A round pod holds a mist disc, and you're designing what closes the pod and keeps water behind the disc.

The datum is the centre of the pod's top face, z up. The bore is 17.1 mm at the top and narrows by 0.55° a side. The disc is 16 mm across and lies at the bottom, tilted 36° so that it sprays down and toward +x. Its back crosses the axis at z -16.2, and its centre is at x -1.2. On it lies a soft seal, 14.6 mm outside, 8 mm bore, 2 mm thick, which wants 0.4 mm of squeeze. That takes about 30 N. The pod's ears have holes for 2.2 mm screws at y ±14.

Water at 0.2 bar comes and goes by two hoses of 2.5 mm bore. With the robot on the glass, one pod has -y down and the other, turned half round, has +y down. Trapped air must get out of both. The disc's wires come up on the +x side. We build 120,000 a year.

A tube of 8.2 mm bore reaches down from a 2 mm flange and is cut off at 36°, parallel to the disc. It stops 1.6 mm from the disc's back, so the 2 mm seal is squeezed by 0.4 mm. The inside of the tube is the water chamber.

A slanted seal also pushes sideways, with 30 x sin 36° = 18 N toward -x. Alone, the long tube would bend away and squeeze the seal unevenly. Two ribs on that side bear on the pod's bore, with 0.05 mm of play, and take this thrust.

Two hose spigots stand at y ±3 mm. Water enters at the lower one and leaves at the upper one, which carries the air out. A 3 mm notch in the flange passes the wires.

It is moulded in ABS. The spigots' 3.5 mm barbs are undercuts, so two slides form them. I accept that cost, because plain spigots could let a hose slip off over the electronics.

CAD program (FreeCAD, mm):

```python
"""Nozzle lid. Its tube is the water chamber, and presses seal and disc on the pod's face.

Heights are measured from the glass, so the centre of the pod's top face lies at z 33.
"""

import math
import FreeCAD as App
import Part
from FreeCAD import Vector

WALL = 2
RIB = 1.4
RIB_DRAFT = 0.6
SMALL_CLEAR_D = 2.5


def both_ends(places):
    """The given places, and the same turned half round about z."""
    return [*places, *[(-x, -y) for x, y in places]]


POD_D = 19.7
POD_WALL = 1.4
POD_FACE_Z = 14.2
POD_SLANT = 36
POD_TOP = 33
POD_EARS = both_ends([(0, 14)])
ATOMISER_T = 0.7
CHAMBER_D = 8.2
CHAMBER_OUT_D = 11.6
SEAL_T = 2
SEAL_SQUEEZE = 0.4
POD_BORE, GUIDE_Y, GUIDE_PLAY = POD_D - 2 * POD_WALL + 0.2, 3, 0.05  # the lid's guide ribs bear on the pod's bore
CHAMBER_DEPTH = POD_WALL + ATOMISER_T + SEAL_T - SEAL_SQUEEZE
CHAMBER_X = -CHAMBER_DEPTH * math.sin(math.radians(POD_SLANT))
NIPPLE_D = 3.2
NIPPLE_BORE = 1.4
NIPPLE_H = 5
NIPPLE_Y = 3
HOSE_BARB_D = 3.5


def taper(height, draft):
    return abs(height) * math.tan(math.radians(draft))


def posts(places, d, z0, z1, draft=RIB_DRAFT):
    """Round bosses or holes from z0 to z1: d across at z1, wider toward z0 by the draft."""
    radii = (d / 2 + taper(z1 - z0, draft), d / 2)[::1 if z1 > z0 else -1]
    solids = []
    for x, y in places:
        base = Vector(x, y, min(z0, z1))
        if draft:
            solids.append(Part.makeCone(*radii, abs(z1 - z0), base))
        else:
            solids.append(Part.makeCylinder(d / 2, abs(z1 - z0), base))
    return solids


def guide_rib(x, y, z0, z1):
    """A rib from z0 down to z1, narrowing by the draft on all four sides."""
    height = z0 - z1
    inset = taper(height, RIB_DRAFT)
    a, b = CHAMBER_D / 2, RIB / 2
    rib = Part.makeWedge(-a, 0, -b, -b + inset, -a + inset, a, height, b, b - inset, a - inset)
    rib.Placement = App.Placement(Vector(x, y, z0), App.Rotation(Vector(1, 0, 0), -90))
    return rib


def nipples(places, z):
    """Spigots for 2.5 x 5 hose."""
    stems = posts(places, NIPPLE_D - 0.2, z - 0.5, z + NIPPLE_H / 2, 0)
    barbs = posts(places, HOSE_BARB_D - 2 * taper(NIPPLE_H / 2, 10), z + NIPPLE_H / 2, z + NIPPLE_H, 10)
    return stems + barbs


def before_pod_face(depth=0):
    """All that lies in front of the pod's slanted face, or of a plane so far behind it."""
    way = Vector(math.sin(math.radians(POD_SLANT)), 0, -math.cos(math.radians(POD_SLANT)))
    block = Part.makeBox(60, 60, 40, Vector(-30, -30, 0))
    block.Placement = App.Placement(Vector(0, 0, POD_FACE_Z) - way * depth, App.Rotation(Vector(0, 0, 1), way))
    return block


def pod_flange():
    y, r = POD_EARS[0][1], 3
    ears = Part.Wire([
        Part.LineSegment(Vector(r, -y, POD_TOP), Vector(r, y, POD_TOP)).toShape(),
        Part.Arc(Vector(r, y, POD_TOP), Vector(0, y + r, POD_TOP), Vector(-r, y, POD_TOP)).toShape(),
        Part.LineSegment(Vector(-r, y, POD_TOP), Vector(-r, -y, POD_TOP)).toShape(),
        Part.Arc(Vector(-r, -y, POD_TOP), Vector(0, -y - r, POD_TOP), Vector(r, -y, POD_TOP)).toShape(),
    ])
    disc = Part.makeCylinder(POD_D / 2, WALL, Vector(0, 0, POD_TOP))
    return disc.fuse(Part.Face(ears).extrude(Vector(0, 0, WALL))).removeSplitter()


chamber = [(CHAMBER_X, 0)]
lid = posts(chamber, CHAMBER_OUT_D, POD_TOP, POD_FACE_Z - 2)[0]

# two guide ribs take the side thrust of the slanted seal
plug = posts([(0, 0)], POD_BORE - 2 * GUIDE_PLAY - 2 * taper(POD_TOP, 0.55), POD_TOP, 0, 0.55)[0]
ribs = [guide_rib(-POD_BORE / 2, y, POD_TOP, POD_FACE_Z - 2).common(plug) for y in (-GUIDE_Y, GUIDE_Y)]
lid = lid.fuse(ribs).removeSplitter()

lid = lid.cut(posts(chamber, CHAMBER_D, POD_FACE_Z - 2, POD_TOP)[0])
lid = lid.cut(before_pod_face(CHAMBER_DEPTH))
lid = lid.fuse(pod_flange()).removeSplitter()

nipple_places = [(CHAMBER_X, y) for y in (-NIPPLE_Y, NIPPLE_Y)]
lid = lid.fuse(nipples(nipple_places, POD_TOP + WALL)).removeSplitter()
lid = lid.cut(posts(nipple_places, NIPPLE_BORE, POD_TOP - 0.1, POD_TOP + WALL + NIPPLE_H, 0))
lid = lid.cut(posts(POD_EARS, SMALL_CLEAR_D, POD_TOP, POD_TOP + WALL, 0))

# way for the disc's wires
wire_way = Part.makeBox(10.6, 3, WALL, Vector(POD_D / 2 - 10.6 / 2, -3 / 2, POD_TOP))
wire_way = wire_way.makeFillet(1, [e for e in wire_way.Edges if e.BoundBox.ZLength > WALL / 2])
lid = lid.cut(wire_way)

result = lid.removeSplitter()
Part.show(result)
```
